Owners will haul this pool robot out by its cable, with up to 150 N. Design the piece that holds the cable down inside the body, so that the pull never reaches the connector.

The cable has a 7 mm soft jacket and runs straight over a shelf. Take the top of the jacket as zero height. Two bosses stand astride the cable, 16.5 mm apart, 7.5 mm across, cored 2.8 mm, with their tops at zero. Below the cable two ribs stand across it, 5.5 mm ahead of and behind the bosses' line, and press 1 mm into the jacket. Along the cable there is free room for 9 mm to either side of that line; above there is 20 mm. The place gets wet with chlorinated water. We build 20,000 robots a year, with one of these in each.

Friction under a flat plate would depend on how the jacket creeps. I put one rib across the underside, 1 mm high, midway between the two ribs below. The three kink the cable, and a pull has to drag the jacket round them.

The plate is 29 × 13 mm and 3 mm thick, with two 3.9 mm holes for 3.5 mm thread-forming screws. It lies on the boss tops, so the bite is set by the mould and not by the screwdriver.

A rim about 2 mm thick stands 4 mm above the plate. If the jacket pushes up with as much as 150 N, the moment is 150 × 16.5 / 4 = 620 N·mm and the stress about 14 MPa; the bare plate would see 32 MPa. Glass-filled PP takes this wet, and moulds in a plain two-part tool. The grip on the jacket itself needs a pull test.

CAD program (FreeCAD, mm):

```python
"""Cable clamp. Screwed down on the lower body's shelf: its rib kinks the cable between two there, so that no pull reaches the plug"""

import math

import FreeCAD as App
import Part
from FreeCAD import Vector

CLEAR = 3.9
CLAMP_SIZE = (29, 13)
CLAMP_PITCH = 16.5
CLAMP_T = 3
CLAMP_BITE = 1


def slope(angle):
    return math.tan(math.radians(angle))


def outline(z, x0, x1, y0, y1, r):
    """A rectangle at height z, its corners rounded by r."""
    if not r:
        return Part.makePolygon([Vector(x0, y0, z), Vector(x1, y0, z), Vector(x1, y1, z), Vector(x0, y1, z), Vector(x0, y0, z)])
    up = Vector(0, 0, 1)
    return Part.Wire([
        Part.makeLine(Vector(x0 + r, y0, z), Vector(x1 - r, y0, z)),
        Part.makeCircle(r, Vector(x1 - r, y0 + r, z), up, 270, 360),
        Part.makeLine(Vector(x1, y0 + r, z), Vector(x1, y1 - r, z)),
        Part.makeCircle(r, Vector(x1 - r, y1 - r, z), up, 0, 90),
        Part.makeLine(Vector(x1 - r, y1, z), Vector(x0 + r, y1, z)),
        Part.makeCircle(r, Vector(x0 + r, y1 - r, z), up, 90, 180),
        Part.makeLine(Vector(x0, y1 - r, z), Vector(x0, y0 + r, z)),
        Part.makeCircle(r, Vector(x0 + r, y0 + r, z), up, 180, 270),
    ])


def tapered(*levels):
    """A ruled loft through rounded rectangles (z, x0, x1, y0, y1, corner radius)."""
    return Part.makeLoft([outline(*level) for level in sorted(levels)], True, True)


def drafted(length, width, r, z, height, taper):
    """A centred rounded rectangle, raised from z, that narrows by its taper."""
    x, y = length / 2, width / 2
    d = height * slope(taper)
    return tapered((z, -x, x, -y, y, r), (z + height, -x + d, x - d, -y + d, y - d, r - d))


def clamp_rib(root, tip, y, x=0.0):
    """Stands across the cable, and bites into its jacket."""
    return tapered((root, x - 3.8, x + 3.8, y - 1, y + 1, 0), (tip, x - 3.6, x + 3.6, y - 0.6, y + 0.6, 0))


clamp = drafted(CLAMP_SIZE[0], CLAMP_SIZE[1], 4, 0, CLAMP_T + 4, 1)
clamp = clamp.cut(drafted(CLAMP_SIZE[0] - 4.4, CLAMP_SIZE[1] - 4.4, 2, CLAMP_T, 4, -1))
clamp = clamp.fuse(clamp_rib(0, -CLAMP_BITE, 0)).removeSplitter()
for way in (-1, 1):
    clamp = clamp.cut(Part.makeCylinder(CLEAR / 2, CLAMP_T, Vector(way * CLAMP_PITCH / 2, 0, 0)))

result = clamp
Part.show(result)
```
